- Insulates one side of a coil from a motor's stator tooth and from the next coil, which may belong to another phase.
- Datum: motor axis, tooth along x, middle of the stack.
- Slot half: tooth flank at y 4 from x 26.2 to 38, with 0.5 mm corner radii; tip and yoke faces square to it; the slot's middle plane at 15°.
- Stack 70 mm long. A moulded piece on each end carries the wire on; its flank is flush with the tooth and flat for 2 mm.
- The coil is wound in place after the liner is in, and its open side must then be closed.
- Inverter supply from 400 V mains; resin potting afterwards.
- 480,000 needed a year.

Copper needs every bit of this slot, so the insulation has to be a thin film that wraps the coil completely. I use 0.2 mm PET film faced with aramid for class F, cut flat on a steel-rule die and folded hot to the slot's shape.

The film runs under the tooth tip, along the flank and up the yoke. At both ends the film goes on as a flap, which later lies along the slot's middle plane. The flaps stand open for winding. Afterwards the long one folds over the coil and the short one over it, with about 3.5 mm of lap, so there is no straight gap between phases. They stop 0.03 mm short of the middle plane and leave the other half to the next coil.

The liner is 74 mm long. It passes the iron by 2 mm at each end and stops where the end piece's flat flank stops, so the wire does not crease it.

The model, in build123d:

```python
"""Slot liner. It wraps the coil's side; its two flaps are folded over each other after winding, and part the phases."""

import math
from build123d import *

def sin(degrees):
    return math.sin(math.radians(degrees))


def cos(degrees):
    return math.cos(math.radians(degrees))


def tan(degrees):
    return math.tan(math.radians(degrees))


def swung(corner, degrees):
    x, y, *radius = corner
    return (x * cos(degrees) - y * sin(degrees), x * sin(degrees) + y * cos(degrees), *radius)


TEETH = 12
STACK_L = 70
TOOTH_W = 8
TIP_X = 26.2
YOKE_X = 38
SLOT_R = 0.5
BRIDGE_H, BRIDGE_R = 3, 1
LINER_T, LINER_L, LINER_LAP, LINER_PLAY = 0.2, STACK_L + 2 * (BRIDGE_H - BRIDGE_R), 3.5, 0.03
COIL_GAP = 2 * (LINER_T + LINER_PLAY)


def rounded(before, corner, after):
    """Start, middle and end of the arc that rounds a corner (x, y, radius); a sharp corner is one point."""
    point = Vector(*corner[:2])
    if len(corner) < 3:
        return [point]
    back, on = ((Vector(*c[:2]) - point).normalized() for c in (before, after))
    half = back.get_angle(on) / 2
    return [point + back * corner[2] / tan(half), point + (back + on).normalized() * corner[2] * (1 / sin(half) - 1), point + on * corner[2] / tan(half)]


def outline(corners, plane=Plane.XY):
    """A closed outline through corners (x, y) or (x, y, radius)."""
    turns = [rounded(corners[k - 1], c, corners[(k + 1) % len(corners)]) for k, c in enumerate(corners)]
    edges = []
    for last, turn in zip([turns[-1], *turns], turns):
        edges += [Edge.make_line(last[-1], turn[0])] + ([Edge.make_three_point_arc(*turn)] if len(turn) > 1 else [])
    with BuildSketch(plane) as sketch:
        make_face(edges)
    return sketch.sketch


def slot_y(x, gap):
    """What lies so far short of the slot's middle plane."""
    return x * tan(180 / TEETH) - gap / cos(180 / TEETH)


def liner_corners(side=0):
    """The film's middle from end to end, or its outer (1) or inner (-1) face: short flap, tooth tip, tooth, yoke, long flap."""
    inset, radius = LINER_T * (1 - side) / 2, SLOT_R - LINER_T * (1 - side) / 2
    tip, yoke, tooth, short, long = TIP_X + inset, YOKE_X - inset, TOOTH_W / 2 + inset, LINER_PLAY + inset, COIL_GAP - LINER_T + inset

    def end(x, gap):
        return swung((x / cos(180 / TEETH), -gap), 180 / TEETH)

    start = TIP_X + 2 * SLOT_R
    return [end(start + LINER_LAP, short), (tip, slot_y(tip, short), radius), (tip, tooth, radius), (yoke, tooth, radius), (yoke, slot_y(yoke, long), radius), end(start, long)]


with BuildPart() as liner:
    extrude(outline(liner_corners(1) + liner_corners(-1)[::-1]), LINER_L / 2, both=True)

result = liner.part
```
